- The part shows in a front window that an overload relay has tripped. It also links reset button, mode selector and switch rocker.
- Datum: mid-width of the rocker's fork slot, 1.5 above its floor, when reset. F is forward, U up, S sideways from a guide face (mm).
- Fork: slot 2.2 wide, open upward, S -1.2 to 0.1. It carries the part up to 4.9 forward on a trip.
- Guides: S 0 and 6.3; U -14.3 and 1.75.
- Window: front face at F 43.8, U -14.3 to -10.9.
- Button lug: F 14 to 16, U -7.9 to -6. It pushes 3.4 back, the first 0.8 idle after a manual-mode trip, and pulls 4.5 forward to test.
- Push: 6 N (10 N less 3.9 N of return spring).
- Selector: 5 round, at S 2.3, U 2.7. It stops the part at F 31.4 (automatic) or 34.1 (manual), where its ramp blocks S above 3.15 at U 1.
- Spring cage to avoid: F 24.1 to 36.5, U -10.7 to -3.2.
- Air -20 to 60 °C, beside switching contacts.
- 50,000 a year.

The neighbours lie all round a spring cage, so the flag is a flat frame: a bar above the cage, an arm below it and a 2.4 mm post behind it.

- **Material:** injection-moulded PBT-GF30 V0 takes up little moisture, so the stop positions hold. It is orange throughout and needs no paint. Every outline runs sideways, so the mould needs no slides.
- **Pin:** 2 mm, with 0.2 mm of play in the fork.
- **Nose:** it ends 29.2 mm ahead of the pin, which gives 2.2 mm of travel in automatic and 4.9 mm in manual. It is 2.9 mm thick; a thicker one would meet the ramp in manual.
- **Rear post:** when tripped in manual mode it stands 0.8 mm behind the lug. A held button takes back 2.6 mm, so 2.3 mm of trip travel remains. Its root sees 6 × 6 / (5.8 × 2.4² / 6) = 6.5 MPa.
- **Front post:** it stands 0.5 mm ahead of the lug, so a full test pull in manual mode moves the flag 4 mm.
- **Arm:** its end lies 5 mm behind the window's face when reset and practically flush when tripped in manual mode.

CAD program (OpenSCAD, mm):

```openscad
// Trip flag. Slides with the rocker; the button's lug works between its two posts, the selector on its nose. Its origin is its pin's root.
// F runs along -Y, U along Z and S along X; X = 0 lies at S 0.2, clear of the guide face

$fn = 96;

DRAFT = 0.55;
STEP_FACE = -84.3;
STEM_L = 29.8;
IDLE = 0.8;
ROCKER_AT = [-42.5, 33];
FORK = [2, 11.5];
AUTO = 11;
MANUAL = 24;
function travel(a) = FORK[1] * tan(a) + FORK[0] * (1 - 1 / cos(a));
AUTO_TRAVEL = travel(AUTO);
FLAG_TRAVEL = travel(MANUAL);
STOP_Y = -71.9;

FLAG_PIN_Y = ROCKER_AT[0] + FORK[0];

nose = STOP_Y + AUTO_TRAVEL - FLAG_PIN_Y;
post = STEP_FACE + STEM_L + IDLE + FLAG_TRAVEL - FLAG_PIN_Y;
eps = 0.01;

// Left-hand normal of the edge from a to b: inward on a counterclockwise outline
function normal(a, b) = [a.y - b.y, b.x - a.x] / norm(b - a);

// Moves every edge of a counterclockwise outline inward by d, with sharp corners
function inset(outline, d) = let (n = len(outline)) [
    for (i = [0 : n - 1])
        let (
            p = outline[i],
            n1 = normal(outline[(i + n - 1) % n], p),
            n2 = normal(p, outline[(i + 1) % n])
        )
        p + d * (n1 + n2) / (1 + n1 * n2)
];

// Extrudes a counterclockwise outline upward, narrowing by the draft.
module pad(height, outline, taper = DRAFT) {
    n = len(outline);
    top = inset(outline, height * tan(taper));
    polyhedron(
        points = concat(
            [for (p = outline) [p.x, p.y, 0]],
            [for (p = top) [p.x, p.y, height]]
        ),
        faces = concat(
            [[for (i = [0 : n - 1]) i]],
            [[for (i = [n - 1 : -1 : 0]) n + i]],
            [for (i = [0 : n - 1]) let (j = (i + 1) % n) [i, n + i, n + j, j]]
        )
    );
}

module flag() {
    rotate([90, 0, 90])
        pad(5.8, [
            [2, 1.5], [nose + 3, 1.5], [nose + 3, -1], [-18.9, -1],
            [-18.9, -11.3], [-38.8, -11.3], [-38.8, -14.1], [-16.5, -14.1], [-16.5, -1],
            [post, -1], [post, -7.9], [post + 2, -7.9], [post + 2.4, -1], [2, -1]
        ]);
    translate([0, nose, -1])
        cube([2.9, 4, 2]);
    translate([-1.8, 0, 0])
        rotate([0, 90, 0])
            cylinder(d = 2, h = 1.8 + eps);
}

flag();
```
